- This flange joins a pump line to the underside of a process chamber's base plate.
- Datum: the port's axis, z 0 at the plate's underside, z down; mm.
- Plate: aluminium, port 40.5 across, four M5 threads 10 deep on a 64 circle at 45°. Its face is plain and smooth.
- Line: stainless tube 44.45 outside, 40.5 inside, joined for good and vacuum tight.
- Seal available: silicone O-ring, inside 46, cord 3.
- Pressure inside goes down to 0.05 mbar. About 2 kg of valve and pipe hang from the joint.
- Oxygen and burnt resist pass through. The plate is water cooled.
- The bore must not narrow the line.
- 20 a year.

The plate's face is plain, so the groove for the seal belongs in this flange. The tube is stainless and is welded on, which asks for the same 316L. Turned from hollow bar, little metal is wasted.

The flange is 76 mm across and 8 thick, with the line's full 40.5 mm bore. On the lower side a recess 44.55 mm across and 3 deep locates the tube for welding.

The groove is 4 mm wide and 2.3 deep on a mean diameter of 49. It squeezes the 3 mm cord by 23%. It leaves 2.25 mm of metal to the bore and 2.75 to the screw holes.

Four 5.5 mm holes take the M5 screws. Their heads stand 5.5 mm clear of the tube, outside the weld. Under vacuum the air presses the joint together with about 190 N, far more than the 20 N that hangs on it.

The model, in FreeCAD:

```python
"""Port flange."""

import math

import FreeCAD as App
import Part
from FreeCAD import Vector

CLEAR = {3: 3.4, 4: 4.5, 5: 5.5, 6: 6.6}
LEAD_IN = 0.5  # the usual chamfer
KF_TUBE = 44.45
KF_BORE = 40.5
GROOVE = {2.5: (3.4, 1.9), 3: (4, 2.3), 3.5: (4.7, 2.7)}  # O-ring cord: width and depth of its face groove


def circle(across, count, z, start=0):
    angles = [math.radians(start + 360 * k / count) for k in range(count)]
    return [Vector(across / 2 * math.cos(a), across / 2 * math.sin(a), z) for a in angles]


PORT_FLANGE_D = 76
PORT_FLANGE_T = 8
PORT_SEAL = 49
PORT_SCREWS = circle(64, 4, PORT_FLANGE_T, start=45)


def disc(across, z0, z1):
    return Part.makeCylinder(across / 2, z1 - z0, Vector(0, 0, z0))


def drill(places, across, depth):
    return [Part.makeCylinder(across / 2, depth, place, Vector(0, 0, -1)) for place in places]


def rod(across, z0, z1, edge=LEAD_IN):
    body = disc(across, z0, z1)
    rims = [e for e in body.Edges if isinstance(e.Curve, Part.Circle)]
    return body.makeChamfer(edge, rims)


def ring_groove(mean, wide, z0, z1):
    return disc(mean + wide, z0, z1).cut(disc(mean - wide, z0, z1))


def seal_groove(mean, cord, z):
    wide, deep = GROOVE[cord]
    return ring_groove(mean, wide, z, z + deep)


plate = rod(PORT_FLANGE_D, 0, PORT_FLANGE_T)
plate = plate.cut(disc(KF_BORE, 0, PORT_FLANGE_T))
plate = plate.cut(disc(KF_TUBE + 0.1, PORT_FLANGE_T - 3, PORT_FLANGE_T))
plate = plate.cut(seal_groove(PORT_SEAL, 3, 0))
plate = plate.cut(drill(PORT_SCREWS, CLEAR[5], PORT_FLANGE_T))

result = plate.removeSplitter()
Part.show(result)
```
